Two flat leads, 7.5 × 2 mm, enter a robot's wrist along its bend axis, and a tube that turns with the wrist has to carry them past the fixed parts. Measure outward from the inner face of the wrist's ball bearing. Behind that face the wrist has a step 56 across that ends 2.5 deep; the bearing must stay free to move 0.5 toward it.

Outward, the tube passes a fixed stub with a 39 mm bore, which ends at 25. Beyond it the leads arrive from a coil, between 40 and 57, and turn inward; the middle of its innermost turn runs at a radius of 20.5. A cover's roof is at 65. From 16 to 28 a rubber insert of nominal size 34 grips the leads. The wrist swings ±115° and the leads must not chafe. 200 a year.

Only cable forces act here, so a light tube will do: 6061-T6, turned from thick tube, with one milled slot, then anodised.

The outside is 38, which runs 0.5 clear in the fixed stub and leaves the coil's innermost turn 0.5 too. The bore is 34 for the rubber insert, with a 2 mm wall. At the wrist's end a flange of 56.06 is pressed into the 56 step, so no screws are needed where there's no room for them. With general tolerances of ±0.3 on both sizes, the flange could be 0.54 loose. So it is held to s6, which is 56.053 to 56.072, measured after anodising, and the wrist housing's designer is asked to bore the step to H7, 56.000 to 56.030. The squeeze is then 0.023 to 0.072. The flange is 2 thick and stops 0.5 short of the bearing's face, which keeps that bearing free.

The tube reaches out to 62, 3 under the cover's roof. A slot 14 wide runs in from that end to 39, so both leads pass the wall edgewise between 40 and 57. It has 4 mm corners, and the bore is chamfered at both ends to spare the insulation. The leads also turn in past the slot's own edges, and would chafe on sharp ones as the wrist swings, so these are rounded by 0.5, inside and out, before the tube is anodised.

CAD program (CadQuery, mm):

```python
"""J5 sleeve. The bearing's inner face is at z = 0; the leads leave by the slot at the far end."""

import cadquery as cq

PRESS = 0.06  # the flange is held to s6 after anodising, for an H7 step
LEAD_IN = 0.5
SMALL_LEAD_IN = 0.3

BEARING_FLOAT = 0.5
J5_SLEEVE_D, J5_SLEEVE_BORE, J5_SLEEVE_L, J5_SLEEVE_SLOT = 38, 34, 62, (14, 23, 4)  # turns with the wrist, and carries the inner end of the leads' coil
J5_SLEEVE_SEAT = 56, 2.5  # its flange is pressed into a step under the bearing
J5_SLEEVE_ROUND = 0.5  # of the slot's edges, which the leads turn in past


def half_section(*points):
    """The sketch of a turned piece, from (diameter, z) corners."""
    return cq.Workplane("XZ").polyline([(-d / 2, z) for d, z in points]).close()  # its seam lies opposite the slot


tight, foot, (width, depth, radius) = J5_SLEEVE_SEAT[0] + PRESS, -J5_SLEEVE_SEAT[1], J5_SLEEVE_SLOT

slot = (
    cq.Workplane("XY", origin=(0, 0, J5_SLEEVE_L))
    .box(J5_SLEEVE_D, width, 2 * depth, centered=(False, True, True))
    .edges("|X")
    .fillet(radius)
)

sleeve = half_section(
    (J5_SLEEVE_BORE + 2, foot),
    (tight - 2 * SMALL_LEAD_IN, foot),
    (tight, foot + SMALL_LEAD_IN),
    (tight, -BEARING_FLOAT),
    (J5_SLEEVE_D, -BEARING_FLOAT),
    (J5_SLEEVE_D, J5_SLEEVE_L),
    (J5_SLEEVE_BORE + 2 * LEAD_IN, J5_SLEEVE_L),
    (J5_SLEEVE_BORE, J5_SLEEVE_L - LEAD_IN),
    (J5_SLEEVE_BORE, foot + 1),
).revolve(360, (0, 0, 0), (0, 1, 0)).cut(slot)

result = (
    sleeve.edges("not |X")  # without the lines through the wall
    .filter(lambda e: J5_SLEEVE_L - depth - 1 < e.Center().z < J5_SLEEVE_L - 1)
    .fillet(J5_SLEEVE_ROUND)
)
```
